Please design the small gear on the pan motor of a camera head. The motor's plain 5 mm shaft is the mount, and its free end is the datum.

The pinion drives a 45-tooth sintered steel wheel of module 0.6, 20° pressure angle and −0.3 profile shift. The shafts are 18 mm apart and the wheel must turn at a third of the motor's speed. The wheel's teeth start 0.3 mm in from the shaft's end and are 3.4 mm wide. A fixed plate lies 6.7 mm in from the end.

The motor holds 0.18 N m and reverses often, and the mesh is greased. The pinion must not slip or creep along the shaft. We need 3,000 a year.

A third of the speed against 45 teeth gives 15 teeth. Fifteen would be undercut at 20° without correction, so I add a +0.3 profile shift. It thickens the roots and matches the wheel's −0.3, which leaves the shafts at 18 mm.

Tooth load is 0.18 / 0.0045 = 40 N. Over the 3.4 mm of shared face that's about 40 / (3.4 × 0.6 × 0.4) = 49 MPa, so brass C360 is strong enough. It also cuts freely and runs quietly on steel.

The pinion is 4.5 mm wide and flush with the shaft's end. It overlaps the wheel by 0.3 mm on one side and 0.8 mm on the other, so small errors in pressing on don't cost tooth contact, and it stays 2.2 mm from the plate.

A plain shaft leaves nothing to key to, so the bore is reamed to 4.96 mm for a press fit. A 0.3 mm chamfer on the motor side starts it straight. About 1.4 mm of brass remains between bore and tooth roots. The blank is turned and then hobbed.

The part in FreeCAD (millimetres):

```python
"""Pan pinion."""

import FreeCAD as App
import Part
from FreeCAD import Vector
from math import acos, cos, degrees, pi, radians, sin, tan

SHIFT = 0.3
BACKLASH = 0.05
LEAD_IN = 0.3
PAN_PRESS = 0.04
PAN_MODULE = 0.6
Z_PAN_PINION = 15
PAN_SHAFT = 5


def polar(r, angle):
    return Vector(r * cos(radians(angle)), r * sin(radians(angle)), 0)


def tip_d(module, z, shift=0):
    return module * (z + 2 + 2 * shift)


def teeth(module, z, shift=0):
    """An involute spur gear of 20 degrees, with a tooth on +x."""
    pitch, pressure = module * z / 2, radians(20)
    base, tip, root = pitch * cos(pressure), tip_d(module, z, shift) / 2, pitch - module * (1.25 - shift)

    def half(r):
        roll = acos(min(base / r, 1))
        return degrees((pi / 2 + 2 * shift * tan(pressure)) / z - BACKLASH / 2 / pitch + tan(pressure) - pressure - tan(roll) + roll)

    flank, edges = (base, (base + tip) / 2, tip), []
    for a in (360 * k / z for k in range(z)):
        rising = [polar(r, a - half(r)) for r in flank]
        falling = [polar(r, a + half(r)) for r in reversed(flank)]
        root_start = polar(root, a - half(base))
        root_end = polar(root, a + half(base))
        root_next = polar(root, a + 360 / z - half(base))
        edges.append(Part.LineSegment(root_start, rising[0]).toShape())
        edges.append(Part.Arc(*rising).toShape())
        edges.append(Part.LineSegment(rising[-1], falling[0]).toShape())
        edges.append(Part.Arc(*falling).toShape())
        edges.append(Part.LineSegment(falling[-1], root_end).toShape())
        edges.append(Part.LineSegment(root_end, root_next).toShape())
    return Part.Face(Part.Wire(edges))


PAN_PINION = (PAN_MODULE, Z_PAN_PINION, 4.5, PAN_SHAFT - PAN_PRESS)


def motor_pinion(module, z, width, bore):
    p = teeth(module, z, SHIFT).extrude(Vector(0, 0, width))
    p = p.cut(Part.makeCylinder(bore / 2, width))
    return p.cut(Part.makeCone(bore / 2, bore / 2 + LEAD_IN, LEAD_IN, Vector(0, 0, width - LEAD_IN)))


result = motor_pinion(*PAN_PINION)
Part.show(result)
```
